Needed at 2,000 a year, this bearing carries the free end of a small stainless feed screw that turns at up to 120 rpm and pushes with 1 N either way. It sits in a 5 mm hole through a 4 mm aluminium wall, where an M2 set screw from above meets it at mid-wall, and must come out by hand together with the screw once that is slackened. The screw's journal is 2.97 mm in diameter; a 4 mm collar on the inner side and a 6 mm clip on the outer side stand 4.05 mm apart and run against its ends. Two 2.2 mm holes, 4.5 mm either side of the axis on the wall's outer face, have to stay open for a key.

A slow, lightly loaded stainless journal runs well in phosphor bronze, and the part is turned complete from bar.

The bore is 3 mm, which gives the journal 0.03 mm. The length is 4 mm, so the collar and clip have at least 0.05 mm of end play. The outside is 4.97 mm, a slip fit in the 5 mm hole; a press fit would not let the screw come out by hand.

A flange on the outer face sets the depth. At 6.5 mm it reaches 3.25 mm from the axis, and the key holes begin at 3.4 mm, so they stay open. It is 0.7 mm thick, which leaves a 3.3 mm body in the wall for the set screw to hold. The inner edge has a 0.1 mm chamfer to start it in the hole.

The model, in build123d:

```python
"""End bush."""

from build123d import *

SHAFT_D = 3
BUSH_D, BUSH_L, BUSH_FLANGE, SLIP = 5, 4, (6.5, 0.7), 0.03  # the end bush slips into the wall and comes out with the feed screw


def end_bush_profile():
    r, (flange_d, flange_t) = (BUSH_D - SLIP) / 2, BUSH_FLANGE
    return [(r - 0.1, 0), (r, 0.1), (r, BUSH_L - flange_t), (flange_d / 2, BUSH_L - flange_t), (flange_d / 2, BUSH_L)]


points = [(SHAFT_D / 2, 0), *end_bush_profile(), (SHAFT_D / 2, BUSH_L)]
axis = Axis.Z

with BuildPart() as part:
    with BuildSketch(Plane.XZ):
        Polygon(*(p if axis == Axis.Z else p[::-1] for p in points), align=None)
    revolve(axis=axis)

result = part.part
```
